A control board lies on a metal shelf inside a vehicle hull and needs protection from drips, dropped tools and hands. Dimensions are from the board's centre and the shelf's surface, in mm.

- The board is 150 x 100. Its upper face is at 11.6, and parts on it need 30 above that.
- Plugs line both long edges, within 61 of the centre. Their leads come in level, 15 above the shelf.
- The shelf has four M6 threads at ±99 along the board and ±45 across.
- The shelf's edge lies 110 away lengthwise, and also 110 away sideways.
- The cover must come off from above for service.
- Vibration from driving; no other load.
- 50 a year.

Fifty a year rules out a moulded or drawn box. One blank of 2 mm 5052-H32 is laser-cut and folded, with 2 mm inside radii. This alloy takes such bends without cracking.

The box is 176 x 140 mm and 48 mm high. Inside, 34 mm remains above the board. Two ends turn outward into 20 mm feet with 6.6 mm holes over the shelf's threads. Across the feet it measures 216 mm, just inside the shelf's edge.

Both long sides are skirts that stop 1 mm above the shelf, so only the feet bear. Each has an opening 130 mm wide and reaching 26 mm above the shelf. It passes the whole row of plugs, and the cover lifts off without unplugging anything.

The corners stay open by a few millimetres. That avoids welding, and the closed top still sheds drips. The feet are folded first, while the brake can still reach them.

The model, in FreeCAD:

```python
"""Board cover. Built lying on its top: two footed ends, and two skirts with a port for the plugs."""

import math

import FreeCAD as App
import Part
from FreeCAD import Vector

CLEAR = {3: 3.4, 4: 4.5, 5: 5.5, 6: 6.6, 8: 9, 10: 11, 12: 13.5, 16: 17.5}
COVER, COVER_T, COVER_FOOT, COVER_HOLES, COVER_PORT = (176, 140, 48), 2, 20, (99, 45), (130, 26)


def corners(half):
    """The two or four holes of a rectangular pattern."""
    return sorted({(i * half[0], j * half[1]) for i in (-1, 1) for j in (-1, 1)})


def rounded(points, radii):
    """The face inside a polygon, each corner rounded to its own radius (0 keeps it sharp)."""
    bends = []
    for i, (p, r) in enumerate(zip(points, radii)):
        u = (points[i - 1] - p).normalize()
        v = (points[(i + 1) % len(points)] - p).normalize()
        half = u.getAngle(v) / 2
        middle = (u + v).normalize() * (r / math.sin(half) - r)
        bends.append((p + u * (r / math.tan(half)), p + middle, p + v * (r / math.tan(half))))
    edges = []
    for i, (start, middle, end) in enumerate(bends):
        if radii[i] > 0:
            edges.append(Part.Arc(start, middle, end).toShape())
        edges.append(Part.LineSegment(end, bends[(i + 1) % len(bends)][0]).toShape())
    return Part.Face(Part.Wire(edges))


def folded(path, thickness, radius):
    """The section of a folded sheet that lies to the left of path."""
    path = [Vector(px, py, 0) for px, py in path]
    ways = [(b - a).normalize() for a, b in zip(path, path[1:])]
    normals = [Vector(-w.y, w.x, 0) for w in ways]
    pairs = zip(normals[:1] + normals, normals + normals[-1:])
    other = [p + (a + b) * (thickness / (1 + a.dot(b))) for p, (a, b) in zip(path, pairs)]
    path_radii, other_radii = [0], [0]
    for a, b in zip(ways, ways[1:]):
        left = a.cross(b).z > 0
        path_radii.append(radius + thickness if left else radius)
        other_radii.append(radius if left else radius + thickness)
    path_radii.append(0)
    other_radii.append(0)
    return rounded(path + other[::-1], path_radii + other_radii[::-1])


length, width, height = COVER
x, y, inset = length / 2, width / 2, 3 * COVER_T

ends = [(-x - COVER_FOOT, height - COVER_T), (-x, height - COVER_T), (-x, 0), (x, 0), (x, height - COVER_T), (x + COVER_FOOT, height - COVER_T)]
section = folded(ends, COVER_T, COVER_T)
section.Placement = App.Placement(Vector(0, y - inset, 0), App.Rotation(Vector(1, 0, 0), 90))
cover = section.extrude(Vector(0, -2 * (y - inset), 0))

section = folded([(-y, height - 1), (-y, 0), (y, 0), (y, height - 1)], COVER_T, COVER_T)
section.Placement = App.Placement(Vector(-(x - inset), 0, 0), App.Rotation(Vector(1, 1, 1), 120))
skirts = section.extrude(Vector(2 * (x - inset), 0, 0))
cover = cover.fuse(skirts).removeSplitter()

port = Part.makeBox(COVER_PORT[0], width, 2 * COVER_PORT[1], Vector(-COVER_PORT[0] / 2, -y, height - COVER_PORT[1]))
port = port.makeFillet(8, [e for e in port.Edges if e.BoundBox.YLength > width / 2])
holes = [Part.makeCylinder(CLEAR[6] / 2, 3 * COVER_T, Vector(px, py, height - 2 * COVER_T)) for px, py in corners(COVER_HOLES)]
cover = cover.cut([port] + holes).removeSplitter()

result = cover
Part.show(result)
```
